Near each end of a robot track an inductive switch has to notice a steel block that passes overhead on the carriage. We need the holder for that switch, 240 a year.

Work from the beam's inner face and the underside of the passing block. The switch is an M12 threaded barrel, 48 long, upright, 16 from the beam; it senses over 4 mm. Two nuts, 17 across flats and 4 thick, fix it. The beam offers two M5 threads, 36 apart and 44 below the block. A sheet wall stands 27 from the beam, with its top edge 26 below the block. The trip point must be adjustable by 10 mm either way along the track. The only load is the switch with its lead, under 0.1 kg.

With so little load, access and adjustment decide the shape. The cleat is a 2 mm S235 angle, 56 wide, laser-cut and bent once. Its upright leg is 40 high and lies on the beam, with two 5.5 mm holes for the given threads.

The shelf's top is 16 below the passing block. The switch stands 13 above it, which leaves a gap of 3 within its 4 mm range and room for the upper nut. The shelf reaches 26 from the beam and lies 8 above the sheet wall, so it never touches it.

A slot 12.4 wide runs along the track, with 20 between its end centres: the 10 mm each way. It lies far enough from the bend for the lower nut to sit flat. At mid-slot the hanging barrel leaves both screws open to a key, as long as the sheet wall isn't in yet.

The model, in FreeCAD:

```python
"""Switch cleat. x = 0 is the beam's inner face, with the beam toward +x; y runs along the track from mid-slot; z = 0 is the shelf's top, 16 below the passing block."""

import math
import FreeCAD as App
import Part
from FreeCAD import Vector

BEAM_W = 100
BEAM_X = 212
BEAM_IN = BEAM_X - BEAM_W / 2
SHEET_T = 2
LIMIT_X = 146
LIMIT_SHELF = 200
CLEAT_W, CLEAT_H, CLEAT_REACH, CLEAT_SCREW = 56, 40, 26, (18, 172)
BEND_R = 2  # inside the fold
M5_CLEARANCE = 5.5
RIGHT = Vector(1, 0, 0)


def pair(offset, middle=0):
    return (middle - offset, middle + offset)


def folded(width, height, reach, t, r):
    """An angle of sheet with its outer faces on x = 0 and z = 0, centred on y = 0."""
    def p(x, z):
        return Vector(x, -width / 2, z)

    c = -(t + r)  # the bend's centre, in x and z
    outer = c + (t + r) * math.sqrt(0.5)
    inner = c + r * math.sqrt(0.5)
    edges = [
        Part.LineSegment(p(0, -height), p(0, c)).toShape(),
        Part.Arc(p(0, c), p(outer, outer), p(c, 0)).toShape(),
        Part.LineSegment(p(c, 0), p(-reach, 0)).toShape(),
        Part.LineSegment(p(-reach, 0), p(-reach, -t)).toShape(),
        Part.LineSegment(p(-reach, -t), p(c, -t)).toShape(),
        Part.Arc(p(c, -t), p(inner, inner), p(-t, c)).toShape(),
        Part.LineSegment(p(-t, c), p(-t, -height)).toShape(),
        Part.LineSegment(p(-t, -height), p(0, -height)).toShape(),
    ]
    return Part.Face(Part.Wire(edges)).extrude(Vector(0, width, 0))


def slot(x, centers, width, depth):
    """A slot along y, cut down from z = 0."""
    r, h = width / 2, centers / 2
    edges = [
        Part.LineSegment(Vector(x + r, -h, 0), Vector(x + r, h, 0)).toShape(),
        Part.Arc(Vector(x + r, h, 0), Vector(x, h + r, 0), Vector(x - r, h, 0)).toShape(),
        Part.LineSegment(Vector(x - r, h, 0), Vector(x - r, -h, 0)).toShape(),
        Part.Arc(Vector(x - r, -h, 0), Vector(x, -h - r, 0), Vector(x + r, -h, 0)).toShape(),
    ]
    return Part.Face(Part.Wire(edges)).extrude(Vector(0, 0, -depth))


cleat = folded(CLEAT_W, CLEAT_H, CLEAT_REACH, SHEET_T, BEND_R)

# the slot sets where the switch trips
cleat = cleat.cut(slot(LIMIT_X - BEAM_IN, 20, 12.4, SHEET_T))

for y in pair(CLEAT_SCREW[0]):
    start = Vector(-SHEET_T, y, CLEAT_SCREW[1] - LIMIT_SHELF)
    cleat = cleat.cut(Part.makeCylinder(M5_CLEARANCE / 2, SHEET_T, start, RIGHT))

result = cleat
Part.show(result)
```
